- Task: holds a small linear stepper that shifts an optics slide by ±2 mm.
- Datum: the actuator's axis and its front face; mm.
- Actuator: NEMA 11, 28 square, pilot 22 across and 2 high, four M2.5 threads on a 23 square. A nose 12 across stands 8 out of its face, and a spring 8 across presses on the nose's end.
- Seat: a flat plate 15 from the axis, drilled for two M3 screws that come from its far side, 18 either side of the axis and 4 ahead of the actuator's face.
- The slide's ear comes as near as 18 to the actuator's face.
- Load: 20 N along the axis, 30 N at a stall, either way.
- It stands among lenses and filters, so it must shed no dust.
- Two in each instrument, one of them upright: 600 a year.

The mount must hold the actuator square to its seat, so it is a plain milled block of 6061, anodised so that it sheds no dust. The seat's two threads are drilled in a jig.

It is 8 mm thick, so its front is level with the actuator's nose and the spring passes nothing it could catch on. The ear keeps 10 mm away. A 22.1 mm bore centres the pilot, and four 2.9 mm holes take the M2.5 screws.

Height is 30 mm, centred on the axis; the 28 mm motor then clears the seat by 1 mm. Width is 44 mm, because the foot's screws, 18 mm out, must stand outside the motor's: 3.5 mm of metal is left between the holes.

At a stall the block tips with 30 × 15 = 450 N·mm. The screws sit 4 mm from the edge, so each pulls about 56 N, little for M3 in a thread 9 mm deep.

CAD program (build123d, mm):

```python
"""Actuator mount."""

from math import radians, tan
from build123d import *

UP = (0, 0, 1)
DOWN = (0, 0, -1)
AFT = (0, -1, 0)
SIDES = (-1, 1)
HANGING = (Align.CENTER, Align.CENTER, Align.MAX)


def at(x, y, z, way=UP):
    """A place whose z axis points the given way: out of a hole, or toward a screw's head."""
    return Plane((x, y, z), z_dir=way).location


def spots(points, z=0, way=UP):
    return [at(x, y, z, way) for x, y in points]


def four(across, along, x=0, y=0):
    return [(x + i * across / 2, y + j * along / 2) for i in SIDES for j in SIDES]


PITCH = {2.5: 0.45, 3: 0.5, 4: 0.7, 5: 0.8, 20.32: 0.706}
CLEAR = {2.5: 2.9, 3: 3.4, 4: 4.5, 5: 5.5}
LEAD_IN = 0.4
PILOT = 22
NEMA11_PITCH = 23
ACTUATOR_H = 15
ACTUATOR_T = 8
ACTUATOR_FEET = 18
ACTUATOR_SEATS = [at(s * ACTUATOR_FEET, -ACTUATOR_H, ACTUATOR_T / 2, AFT) for s in SIDES]


def drill(places, d, depth):
    with Locations(*places):
        Cylinder(d / 2, depth, align=HANGING, mode=Mode.SUBTRACT)


def drill_blind(places, d, depth):
    """Ends in the drill's point."""
    drill(places, d, depth)
    with Locations(*below(places, depth)):
        Cone(0, d / 2, d / 2 / tan(radians(59)), align=HANGING, mode=Mode.SUBTRACT)


def tap(places, size, depth):
    """A blind thread, drilled three pitches deeper."""
    drill(places, size, depth)
    drill_blind(places, round(size - PITCH[size], 1), depth + 3 * PITCH[size])


def bore(places, d, depth):
    """A seat with its lead-in."""
    drill(places, d, depth)
    with Locations(*places):
        Cone(d / 2, d / 2 + LEAD_IN, LEAD_IN, align=HANGING, mode=Mode.SUBTRACT)


def below(places, depth):
    return [place * Pos(0, 0, -depth) for place in places]


def outline(points, radius=0, plane=Plane.XY):
    """A sketch through the points; a third number is that corner's own radius."""
    with BuildSketch() as sketch:
        Polygon(*[p[:2] for p in points], align=None)
        for x, y, *own in points:
            if r := own[0] if own else radius:
                fillet(sketch.vertices().sort_by_distance((x, y, 0))[0], r)
    face = sketch.sketch.face()
    return plane * (face if face.normal_at().Z > 0 else -face)


def box(x0, x1, y0, y1, radius=0, plane=Plane.XY):
    return outline([(x0, y0), (x1, y0), (x1, y1), (x0, y1)], radius, plane)


t = ACTUATOR_T
with BuildPart() as mount:
    extrude(box(-22, 22, -ACTUATOR_H, ACTUATOR_H, 1), t)
    bore([at(0, 0, 0, DOWN)], PILOT + 0.1, t)
    drill(spots(four(NEMA11_PITCH, NEMA11_PITCH), t), CLEAR[2.5], t)
    tap(ACTUATOR_SEATS, 3, 9)

result = mount.part
```
